The hitch ball of a trailer dolly has to be set by hand at three heights. Design the upright that carries it. Heights are above the ground.

1. It slides in a fixed vertical pipe, bore 52.5 mm, whose top is at 381 mm. Below the pipe, a floor at 82.8 mm can carry it.
2. The pipe has two cross holes, at 149 and 250.6 mm, for one 15.9 mm pin.
3. The ball screws in from above with a 1 in-14 shank 54 mm long. Its centre is 55 mm above its seat. Trade shanks up to 63.5 mm must fit too.
4. Ball centre at 460, 510 and 610 mm, each within 10 mm, pinned every time.
5. Loads at the ball: 5.8 kN down, and 3.7 kN horizontally.
6. It is handled often, and stands in the rain.
7. Yearly number: 300.

Three heights from two pipe holes need a second hole in the post. The post is 323 long, with 16.5 mm cross holes at 15 and 66.2 from its foot. The lower hole pinned at 149 or 250.6 puts the ball's centre at 512 or 614. For the lowest height, the post stands on the floor and its upper hole meets the pipe's lower one: 461.

Bright 2 in bar, 50.8 across, slides in the bore with 1.7 mm of play, so only the ends are turned. At the highest setting, 3.7 kN acts 233 mm above the pipe: 861 N m, or 67 MPa on the solid section. C45 bears that easily, and chrome plating resists rust and handling.

The 1 in-14 thread ends 70 below the mouth, so the longest shank doesn't bottom. It can't start right at the mouth, as many trade balls are plain for up to 19 mm under the seat, where a drawbar would lie: that 25.4 mm neck can't enter a thread, and the ball would stand up to 19 mm off its seat. So the mouth is counterbored 26 mm across and 20 deep; a 54 mm shank still has 34 mm to grip.

Only 6.8 mm of metal lies below the lower hole. The tongue's load presses the post down onto the pin and doesn't use it; a strong upward pull would. At the lowest height the post stands on that metal, but 5.8 kN on the foot's 1870 mm² is only 3 MPa.

CAD program (CadQuery, mm):

```python
"""Ball post, drawn upright from its foot at z = 0. FRAME_Z, PIN_Z and POST_Z are heights above the ground."""

import math
import cadquery as cq

FRAME_Z = 78  # the underside of the tube whose lower wall is the floor
TUBE_WALL = 4.76
BALL_SHANK = 25.4
BALL_PITCH = 25.4 / 14
PIN_HOLE = 16.5
PIN_Z = 149
POST_D, POST_LENGTH, POST_HOLE_Z = 50.8, 323, 15
POST_THREAD_L, POST_DRILL_L = 70, 80  # for trade shanks up to 2-1/2 in
POST_MOUTH = (26, 20)  # diameter and depth of the counterbore; takes the plain neck that many trade balls have under the seat
POST_Z = PIN_Z - POST_HOLE_Z
POST_DROP = POST_Z - FRAME_Z - TUBE_WALL  # to the lowest of the three heights
POST_HOLES = (POST_HOLE_Z, POST_HOLE_Z + POST_DROP)


def turned(*points):
    """Revolves a half section, given as (radius, z)."""
    return cq.Workplane("XZ").polyline(points).close().revolve(360, (0, 0), (0, 1))


def drill_point(d):
    return d / 2 / math.tan(math.radians(59))


core, floor = (BALL_SHANK - BALL_PITCH) / 2, POST_LENGTH - POST_THREAD_L
bore = turned((0, POST_LENGTH), (POST_MOUTH[0] / 2, POST_LENGTH), (POST_MOUTH[0] / 2, POST_LENGTH - POST_MOUTH[1]),
              (BALL_SHANK / 2, POST_LENGTH - POST_MOUTH[1]), (BALL_SHANK / 2, floor), (core, floor), (core, POST_LENGTH - POST_DRILL_L),
              (0, POST_LENGTH - POST_DRILL_L - drill_point(2 * core)))  # 1 in-14 for the ball
pin_holes = (
    cq.Workplane("YZ")
    .pushPoints([(0, z) for z in POST_HOLES])
    .circle(PIN_HOLE / 2)
    .extrude(POST_D, both=True)
)
post = (
    cq.Workplane("XY")
    .circle(POST_D / 2)
    .extrude(POST_LENGTH)
    .edges("%CIRCLE")
    .chamfer(1)
    .cut(bore)
    .cut(pin_holes)
)

result = post
```
